Each stave in a milling machine lies on three screw-adjusted posts. This part holds one post upright on the deck. The datum is the post's axis at the deck's top.

- Post: 34 mm across, with its top 125 mm up and its shoulder 59 mm up. Below the shoulder is an M16 stud, 40 mm long. A nut 8 mm high and 24 mm across flats locks it against this part.
- The post must adjust by 5 mm up and down, and keep 16 mm of thread engaged.
- Deck: 12 mm steel with two M6 threads, 25 mm to each side across the machine. The screws must come out with the post in place.
- Load at the post's top: 1,200 N down, with up to 300 N across the machine.
- Oak chips, some damp.
- 30 a year.

Height comes first. With the block 44 mm high, the 8 mm nut ends at 52 mm and leaves 7 mm under the post's shoulder, enough for 5 mm of lowering. The stud then reaches 25 mm into the thread, and still 20 mm when raised by 5.

Across the machine, the cut tries to tip the block with 300 x 0.125 = 37.5 N m. A width of 66 mm gives the clamp a lever of 33 mm, and 1,200 x 0.033 = 39.6 N m holds it down even before the screws help.

It is milled from 6061 aluminium, which cuts fast and doesn't rust among damp chips. The M16 thread runs right through. Two 6.6 mm holes take M6 x 55 screws, which put 11 mm into the deck. Their 10 mm heads start 20 mm from the axis, outside the post's 17 mm radius, so they lift out past it.

CAD program (build123d, mm):

```python
"""Rest base."""

from types import SimpleNamespace as Sizes
from build123d import *

def pair(distance, middle=0):
    return (middle - distance / 2, middle + distance / 2)


def grid(us, vs):
    return [(u, v) for u in us for v in vs]


def shifted(points, du, dv):
    return [(u + du, v + dv) for u, v in points]


CLEAR = {3: 3.4, 4: 4.5, 5: 5.5, 6: 6.6, 8: 9, 10: 11, 12: 13.5}
rest = Sizes(w=66, d=50, h=44, screws=grid(pair(50), [0]), post_d=34, post_h=66, stud=16, stud_l=40, relief=(13, 4))
PLANES = {"x": Plane.YZ, "y": Plane.XZ, "z": Plane.XY}
WAYS = {"+x": (1, 0, 0), "-x": (-1, 0, 0), "+y": (0, 1, 0), "-y": (0, -1, 0), "+z": (0, 0, 1), "-z": (0, 0, -1)}
CUT = Mode.SUBTRACT
MIDDLE = ((0, 0),)


def ends(reach):
    return sorted(reach) if isinstance(reach, (tuple, list)) else pair(reach)


def pull(sketch, axis, reach, mode=Mode.ADD):
    a, b = ends(reach)
    extrude(PLANES[axis].offset(-a if axis == "y" else a) * sketch, amount=b - a, dir=WAYS["+" + axis], mode=mode)


def slab(axis, reach, u, v, r=0, at=MIDDLE, mode=Mode.ADD):
    """Rectangles with corners of radius r, pulled along the axis."""
    (u0, u1), (v0, v1) = ends(u), ends(v)
    with BuildSketch(mode=Mode.PRIVATE) as sketch:
        with Locations(*shifted(at, (u0 + u1) / 2, (v0 + v1) / 2)):
            RectangleRounded(u1 - u0, v1 - v0, r) if r else Rectangle(u1 - u0, v1 - v0)
    pull(sketch.sketch, axis, reach, mode)


def boss(d, axis, reach, at=MIDDLE, mode=Mode.ADD):
    with BuildSketch(mode=Mode.PRIVATE) as sketch:
        with Locations(*at):
            Circle(d / 2)
    pull(sketch.sketch, axis, reach, mode)


def holes(d, axis, reach, at=MIDDLE):
    boss(d, axis, reach, at, CUT)


with BuildPart() as part:
    slab("z", (0, rest.h), rest.w, rest.d, 3)
    holes(rest.stud, "z", (0, rest.h))
    holes(CLEAR[6], "z", (0, rest.h), rest.screws)

result = part.part
```
